A toothed belt on a window robot's track must not run off its wheels. Each acetal wheel has a fixed rim on one side. The other side is open so that the belt can go on, and this part then closes it permanently. Datum: the wheel's middle, on its axis.
- Wheel: 16.6 mm wide, 17.1 mm radius over the teeth, with a recess of 13.9 mm radius in its open face and a hub that must stay free.
- Belt: 16 mm wide, its back at 20 mm radius, running on the glass. Nothing else may touch the glass.
- A cover stands 9.8 mm from the wheel's middle.
- In a skid turn the belt pushes sideways with up to 30 N.
- Wet, with some grit.
- Needed each year: 240,000.

The belt has to go on first, so the second rim is a separate ring, welded on ultrasonically. It must be acetal like the wheel, or the two wouldn't fuse. It is injection moulded.

The ring's outer radius is 18.8 mm. That overlaps the belt's side by 1.7 mm above the teeth and still stays 1.2 mm off the glass. It is 1.1 mm thick, so it ends 9.4 mm from the wheel's middle, 0.4 mm short of the cover. The outer part of the inner face flares away by 0.25 mm, so the belt's edge is led in and not cut.

A spigot of 14.2 mm radius enters the 13.9 mm recess. The 0.3 mm of overlap melts as a shear joint over the 1 mm of depth behind the tip, about 88 mm², which 30 N loads to 0.3 MPa on average. The belt pushes at one side, some 17.5 mm off the axis, so the weld's most loaded spot bears about 1.2 MPa, which is still little for acetal. Its tip tapers to 13.7 mm radius, which enters the recess freely and centres the ring. Ring and recess can each come out of the mould 0.1 mm off in diameter, which can use up an overlap of 0.1 mm and leave no weld. Of the 0.3 mm a side that is usual in a shear joint of this size, at least 0.2 mm remains. The middle is open, 25.4 mm wide, for the hub.

The model, in build123d:

```python
"""Wheel flange."""

import math
from build123d import *

WHEEL_R = 17.1
WHEEL_W = 16.6
WHEEL_FLANGE = (18.8, 1.1)
WHEEL_RIM = 3.2
ADD = Mode.ADD


def outline(*steps):
    """A closed outline: a point draws a line to it, a pair of points an arc through the first to the second."""
    with BuildSketch() as s:
        with BuildLine():
            at = steps[0]
            for step in (*steps[1:], steps[0]):
                arc = isinstance(step[0], tuple)
                if arc:
                    ThreePointArc(at, *step)
                elif math.dist(at, step) > 1e-6:
                    Line(at, step)
                at = step[1] if arc else step
        make_face()
    return s.sketch


def turned(*profile, at=((0, 0),), mode=ADD):
    """A profile of (radius, z) revolved about z, at each spot."""
    solid = Solid.revolve((Plane.XZ * outline(*profile)).face(), 360, Axis.Z)
    add([Pos(*spot) * solid for spot in at], mode=mode)


def flange_section(inner, way):
    """A wheel's flange, which flares away from the belt."""
    (r, t), face = WHEEL_FLANGE, WHEEL_W / 2
    return [(radius, way * z) for radius, z in ((inner, face), (WHEEL_R + 0.5, face), (r, face + 0.25), (r, face + t), (inner, face + t))]


inner, spigot, face = WHEEL_R - WHEEL_RIM - 1.2, WHEEL_R - WHEEL_RIM + 0.3, WHEEL_W / 2
with BuildPart() as p:
    turned(*flange_section(inner, 1))
    turned((inner, face), (spigot, face), (spigot, face - 1), (spigot - 0.5, face - 1.8), (inner, face - 1.8))

result = p.part
```
